Four idle guide wheels stop a cleaning robot from drifting up a tilted solar row. This part hangs them under the robot's lower end plate.

Heights are above the module frame; other sizes run from the middle of the 10 mm thick plate, in mm.
- The plate's lower edge is at height 12, with M6 threads at 0 and ±100 along it.
- The wheel axles stand upright in a row 12 outboard of the plate's middle, at ±50 and ±150. Each has a Ø16.94 head, whose end face lies at height 6, with an M8 thread in it.
- The wheels are Ø90, and their hubs reach up to height 3.
- If the robot is set down the wrong way round on a steep row, 250 N pushes along the beam at height −12.5, perhaps on one wheel.
- It works in rain and dust. 400 a year.

A plain bar does this job, sawn from 6061-T6 flat and milled from below. It is 330 x 32 x 8 mm. Eight millimetres fill the height from the plate's edge down to 4, which leaves 1 mm over the turning hubs.

Each axle head sits in a Ø17 seat, 2 mm deep, which takes the side load off the M8 screw. With the row 12 mm out, the 13 mm heads of the M8 screws on top clear the plate by 0.5 mm.

The M6 screws come up from below between the wheels. Their 10 mm heads pass the tyres with 1.4 mm to spare.

The 250 N acts 24.5 mm under the plate's edge and tips the bar with 6.1 N m. The screws have a lever of 5 mm to the plate's face, so they pull with 1.2 kN in all. One M6 could take that alone.

The part in CadQuery (millimetres):

```python
"""Lower guide bar. z runs up from its underside, which lies at height 4, and y outboard from the middle of the plate."""

import cadquery as cq

CLEAR = {2.5: 2.7, 3: 3.4, 4: 4.5, 5: 5.5, 6: 6.6, 8: 9}
LOWER_GUIDES = (-150, -50, 50, 150)
LOWER_REACH = 12
BAR_T, BAR_EDGE, BAR_NOSE, BAR_END, BAR_SCREWS = 8, 7, 13, 15, (-100, 0, 100)
AXLE_D = 17
AXLE_LET_IN = 2

row = LOWER_GUIDES
reach = LOWER_REACH
axles = [(x, reach) for x in row]

bar = (
    cq.Workplane("XY", origin=(0, -BAR_EDGE, 0))
    .box(2 * (row[-1] + BAR_END), BAR_EDGE + reach + BAR_NOSE, BAR_T, centered=(True, False, False))
    .faces(">Z")
    .workplane(origin=(0, 0, 0))
    .pushPoints(axles)
    .hole(CLEAR[8])
    .pushPoints([(x, 0) for x in BAR_SCREWS])
    .hole(CLEAR[6])
    .copyWorkplane(cq.Workplane("XY"))
    .pushPoints(axles)
    .circle(AXLE_D / 2)
    .cutBlind(AXLE_LET_IN)
)

result = bar
```
